Base of a lockable prosthetic shoulder: it joins the joint's fixed hub to a nylon cap and guides the slider that works the lock.

- Datum: joint axis, z = 0 on the floor of a round recess in the cap's outer face, z toward the arm.
- Cap: the recess is 57.6 mm across and 4.5 mm deep. Its floor is 3.5 mm thick, with five 8.6 mm holes on a 42.6 mm circle, at 270° and every 72°. M3 screws come through them from a metal ring behind the cap into the hub. The ring is bedded in epoxy, which also fills the room left in the holes.
- Hub: 57 mm across, at most 5 mm above the recess's floor, with 3 mm dowels on the same circle at 90° and 234°. A 12 mm middle bore stays open.
- Slider: 11 × 4 × 3.3 mm, along y = -16.5, from x = -8 to 3, moving 7 mm toward +x against a 3.3 mm spring that is 16.5 mm long at rest. It works a cam on the hub's side.
- The release cable arrives from +x in a 3 mm ferrule, through a 4 mm slot in the recess's side.
- Torque about the axis: 29 N m.
- Yearly need: 25.

Torque has to pass through a nylon wall without the screws squeezing it. Five 8 mm bosses, 3.5 mm long, fill the wall's thickness, so the screws clamp metal only. Each boss carries 29 / (5 × 0.0213) = 272 N, or about 10 MPa on its 8 × 3.5 mm side. They share the load only because epoxy fills the 0.3 mm round each: in dry holes one boss could take all 1,360 N, or 49 MPa, which is about the nylon's strength.

The plate is 7075, turned to 57 mm with a rib on its back, from which the bosses are milled. It is 4.5 mm thick: the slider's channel is 3.4 mm deep and leaves a 1.1 mm floor. The channel is 4.2 mm wide and ends at x = 19.5, where the spring seats. Beyond it a narrower way passes the cable, and a 3.2 mm seat at the rim stops the ferrule.

The channel passes 1 mm from the screw hole at 270°; the boss below backs that thin place.

One dowel has a round hole and the other a slot that points at the first, so the spacing may vary while the hub stays keyed.

The part in CadQuery (millimetres):

```python
"""Track plate."""

import math
import cadquery as cq

CAP_WALL = 3.5
STATOR_D = 57
WIRE_BORE = 12
TRACK_T = 4.5
PULLER_R = 16.5
PULLER_X = (-8, 3)
PULLER_W = 4
PULLER_T = 3.3
CHANNEL_END = 19.5
MOUNT_R = 21.3
MOUNT_SCREWS = 5
MOUNT_BOSS_D, MOUNT_DOWEL_ANGLES = 8, (90, 234)  # the track plate's bosses pass through the cap: they carry the torque, and the screws clamp metal only
CLEAR = {2: 2.4, 2.5: 2.9, 3: 3.4, 4: 4.5, 5: 5.5}
DOWEL_FLOAT = 1
SLIP = 0.04
LEAD_IN = 0.3


def polar(radius, angle):
    return radius * math.cos(math.radians(angle)), radius * math.sin(math.radians(angle))


def circle_of(radius, count, first=0.0):
    return [polar(radius, first + 360 * k / count) for k in range(count)]


def cable_slot(x0, x1, width):
    """A slot along the cable, between two end centres, from the channel's floor to the top."""
    return (
        cq.Workplane("XY", origin=((x0 + x1) / 2, -PULLER_R, CHANNEL_FLOOR))
        .slot2D(x1 - x0 + width, width)
        .extrude(TRACK_T - CHANNEL_FLOOR)
    )


def dowel_angle(dowels):
    """The second of two dowels stands in a slot that points at the first, so that their distance may scatter."""
    return math.degrees(math.atan2(dowels[1][1] - dowels[0][1], dowels[1][0] - dowels[0][0]))


MOUNT_HOLES, MOUNT_DOWELS = circle_of(MOUNT_R, MOUNT_SCREWS, 270), [polar(MOUNT_R, angle) for angle in MOUNT_DOWEL_ANGLES]
CHANNEL_FLOOR = TRACK_T - PULLER_T - 0.1
CHANNEL = (
    cq.Workplane("XY", origin=((PULLER_X[0] + CHANNEL_END) / 2, -PULLER_R, CHANNEL_FLOOR))
    .rect(CHANNEL_END - PULLER_X[0], PULLER_W + 0.2)
    .extrude(TRACK_T - CHANNEL_FLOOR)
    .edges("|Z")
    .fillet(1.1)
)
CABLE_WAY = cable_slot(CHANNEL_END - 2, STATOR_D / 2 - 2, 2.2)
SHEATH_SEAT = cable_slot(CHANNEL_END + 2.6, STATOR_D / 2 - 2, 3.2)  # the release cable's 3 mm ferrule stops here

plate = (
    cq.Workplane("XY")
    .circle(STATOR_D / 2)
    .circle(WIRE_BORE / 2)
    .extrude(TRACK_T)
    .pushPoints(MOUNT_HOLES)
    .circle(MOUNT_BOSS_D / 2)
    .extrude(-CAP_WALL)
    .faces("<Z")
    .edges()
    .chamfer(LEAD_IN)
)
plate = (
    plate.copyWorkplane(cq.Workplane("XY", origin=(0, 0, TRACK_T)))
    .pushPoints(MOUNT_HOLES)
    .hole(CLEAR[3])
    .pushPoints(MOUNT_DOWELS[:1])
    .hole(3)
    .pushPoints(MOUNT_DOWELS[1:])
    .slot2D(3 + DOWEL_FLOAT, 3 + SLIP / 2, dowel_angle(MOUNT_DOWELS))
    .cutBlind(-TRACK_T)
)
for way in (CHANNEL, CABLE_WAY, SHEATH_SEAT):
    plate = plate.cut(way)

result = plate
```
